Under each rear motor of a spray drone hangs a sprayer on a vertical tube. This part joins the tube to the motor's mount.

Heights are below the mount's underside.
- That face is a strip, 25.5 mm wide, that runs along the arm. Its edges are rounded to 1 mm, which leaves 23.5 mm flat. It has two M4 threads, 9 mm either side of the centre along the arm, and an 8 mm cable sleeve in the middle that comes down through your part.
- The tube is 28 mm outside and its top end sits at 28 mm. A 3.5 mm tapping screw enters it from one side at 50 mm.
- A cover surrounds the joint, with a 45 mm round opening.
- The sprayer weighs about 1 kg, centred 270 mm down, and sees 2 g sideways. Its disc, 392 mm down, should not wander more than 1 mm off centre from play.
- Wet with pesticide. 4,000 a year.

Everything here is round and on one axis, so it is turned from 6061-T6 bar in one set-up and then drilled. At this number that beats paying for a die.

Sideways the sprayer pulls with 1 x 19.6 x 0.27 = 5.3 N m. Across the arm the joint pries on the edge of the strip's flat, about 11.8 mm from the screws, so each M4 carries some 225 N, which is little for it. The floor under their heads is 5 mm thick, and a 27 mm bore lets the heads in from below.

The tube goes 38 mm deep into a 28.1 mm bore, up to a small shoulder. With 0.1 mm of play over that depth the disc can move about 0.9 mm off centre, before the cross screw takes the play up. The outside is 44 mm, which passes the cover's opening, with two shallow grooves, and the part is 66 mm tall. Paint keeps the spray off the metal outside. The 28.1 mm bore must be masked: a coat of 0.06 mm on its wall would close it to 27.98 mm, and the tube would not go in. The tube's top 38 mm must stay bare too, as the same coat would make it 28.12 mm. A bead of sealant round the tube and a dab under the cross screw's head keep the spray out of the bare bore.

CAD program (CadQuery, mm):

```python
"""Stalk socket: holds the sprayer's tube, the stalk.
z points up from the arm's axis, which lies 34 mm above the mount's underside (CAP_FLOOR); x runs outward along the arm."""

import cadquery as cq

STALK_D = 28
STALK_TOP = -62
CAP_FLOOR = -34
STALK_BOLTS, SOCKET_SCREWS = (-84, -234), [(-9, 0), (9, 0)]
CLEAR = {2.5: 2.9, 3: 3.4, 4: 4.5, 5: 5.5, 6: 6.6, 8: 9}

STALK_SOCKET_D, STALK_SOCKET_FOOT, STALK_GROOVES, STALK_GROOVE_W, STALK_PORT = 44, -100, (22, 6), 4, 8


def stalk_socket_profile():
    r, z = STALK_SOCKET_D / 2, STALK_SOCKET_FOOT
    grooves = [(r - sunk, z + at + up) for at in STALK_GROOVES for sunk, up in ((0, STALK_GROOVE_W), (1.5, STALK_GROOVE_W), (1.5, 0), (0, 0))]
    return [(r, CAP_FLOOR), *grooves, (r, z + 1), (r - 1, z)]


STALK_SOCKET_FLOOR = CAP_FLOOR - 5

r = STALK_D / 2
body = (
    cq.Workplane("XZ")
    .polyline([
        (STALK_PORT / 2, CAP_FLOOR),
        *stalk_socket_profile(),
        (r + 0.05, STALK_SOCKET_FOOT),
        (r + 0.05, STALK_TOP),
        (r - 0.5, STALK_TOP),
        (r - 0.5, STALK_SOCKET_FLOOR),
        (STALK_PORT / 2, STALK_SOCKET_FLOOR),
    ])
    .close()
    .revolve(360, (0, 0), (0, 1))
)

screw_holes = (
    cq.Workplane("XY", origin=(0, 0, CAP_FLOOR))
    .pushPoints(SOCKET_SCREWS)
    .circle(CLEAR[4] / 2)
    .extrude(-6)
)
bolt_hole = (
    cq.Workplane("YZ", origin=(STALK_SOCKET_D / 2, 0, STALK_BOLTS[0]))
    .circle(3.6 / 2)
    .extrude(-10)
)

result = body.cut(screw_holes).cut(bolt_hole)
```
